- Carries a gas oven's exhaust up behind the cavity to a vent in the counter.
- Datum: rear face of the cavity's flat back sheet, on its centre line, at the lower edge of the exhaust outlet.
- The outlet is 180 wide and 22 high. The back sheet continues upward, 224 wide, to 167 mm and forms the front of the passage.
- A vent sleeve, 227 wide inside, slides over the top. Inside, it reaches from 2 mm ahead of the datum face to 22 mm behind it. Its lower edge sits at 134 to 154 mm.
- The casing's rear sheet is 33 mm behind the datum, with glass wool round the lower part.
- Flow: about 2.4 L/s at 250 °C.
- Water spilt into the vent falls down here. It must end in the cavity, never in the wool.
- 12,000 a year.

The back sheet already closes the front, so the flue only needs three walls and a floor. It is a channel of 0.8 mm DC01 steel, blanked and flanged, 200 × 20 mm inside. At 2.4 L/s the gas moves at 0.6 m/s.

Flanges 12 mm wide take the spot welds to the back sheet. They bring the width to 224 mm, which leaves the sleeve 1.5 mm on each side. The rear wall stands 20.8 mm back and leaves it 1.2 mm.

The rear wall turns forward at the bottom to make the floor, 11 mm below the outlet. Its seams and corners are welded tight, so spilt water rises to the outlet and runs into the cavity. Up to 44 mL stays below the outlet until the exhaust dries it. This water also stands against the side flanges, and between spot welds it would seep into the wool. So each flange also has a tight weld along its lower end and 33 mm up its outer edge, to the top of the outlet. The flue is welded on before enamelling, and the enamel then protects it from hot, damp exhaust.

The joint with the sleeve, as drawn, fails to keep water out of the wool. The sleeve goes over the flue, so water that runs down the sleeve's walls drips outside the flue. The sleeve's designer is therefore asked for a lip welded tight inside it all round, sloping down to a collar centred over the flue, 196 × 16 mm outside. The collar starts 36 mm above the sleeve's lower edge and runs 30 mm down from there, so it reaches 7 to 27 mm into the flue and every drip lands inside. It has 2 mm of room to the flue's walls, more than the sleeve's play of 1.5 and 1.2 mm. The lip stays 3 mm above the flue when the sleeve sits lowest. Until the sleeve's drawing has this lip and collar, the flue must not be made.

In 0.8 mm sheet the collar is 194.4 × 14.4 mm inside, and the gas passes it at 0.9 m/s. That is narrower than the flue, and the joint round it isn't tight. Before release, run the oven with the sleeve at its lowest and at its highest: no exhaust may come out under the sleeve.

The model, in CadQuery:

```python
"""Flue. The seams and corners of its floor are welded tight, and so are its flanges up to the top of the outlet, so what is spilt down the flue drains into the cavity.

y points to the rear and z up. The brief's datum is at (0, 432.8, 346).
"""

import cadquery as cq

T_LINER = 0.8
LAP = 12  # flanges for spot welds
BOTH = (1, -1)
CAV_Y1 = 432
BACK_Y = CAV_Y1 + T_LINER
FLUE_X, FLUE_DEPTH, FLUE_Z0 = 100, 20, 335
CASE_Z1 = 513

t, rear = T_LINER, BACK_Y + FLUE_DEPTH

# bent wall with its two flanges: inside radii t, outside radii 2 t
wall = (
    cq.Workplane("XY", origin=(0, 0, FLUE_Z0 + t))
    .moveTo(0, rear)
    .lineTo(FLUE_X - t, rear)
    .tangentArcPoint((t, -t))
    .lineTo(FLUE_X, BACK_Y + 2 * t)
    .tangentArcPoint((2 * t, -2 * t))
    .lineTo(FLUE_X + LAP, BACK_Y)
    .lineTo(FLUE_X + LAP, BACK_Y + t)
    .lineTo(FLUE_X + 2 * t, BACK_Y + t)
    .tangentArcPoint((-t, t))
    .lineTo(FLUE_X + t, rear - t)
    .tangentArcPoint((-2 * t, 2 * t))
    .lineTo(0, rear + t)
    .mirrorY()
    .extrude(CASE_Z1 - FLUE_Z0 - t)
)

# floor, bent up against the rear wall
floor = (
    cq.Workplane("YZ")
    .moveTo(BACK_Y + 0.2, FLUE_Z0)
    .lineTo(rear - t, FLUE_Z0)
    .tangentArcPoint((t, t))
    .lineTo(rear, FLUE_Z0 + 20)
    .lineTo(rear + t, FLUE_Z0 + 20)
    .lineTo(rear + t, FLUE_Z0 + t)
    .tangentArcPoint((-2 * t, -2 * t))
    .lineTo(BACK_Y + 0.2, FLUE_Z0 - t)
    .close()
    .extrude(FLUE_X - 2, both=True)
)

floor_sides = cq.Workplane("XY", origin=(0, BACK_Y + 0.2, FLUE_Z0 - t)).box(
    2 * (FLUE_X + t), FLUE_DEPTH - t - 0.2, t, centered=(True, False, False)
)

flue = wall.union(floor).union(floor_sides)
for s in BOTH:
    flue = flue.union(
        cq.Workplane("XY", origin=(s * (FLUE_X + t / 2), BACK_Y + 2 * t, FLUE_Z0 + 0.3)).box(
            t, FLUE_DEPTH - 3 * t, t - 0.3, centered=(True, False, False)
        )
    )

result = flue
```
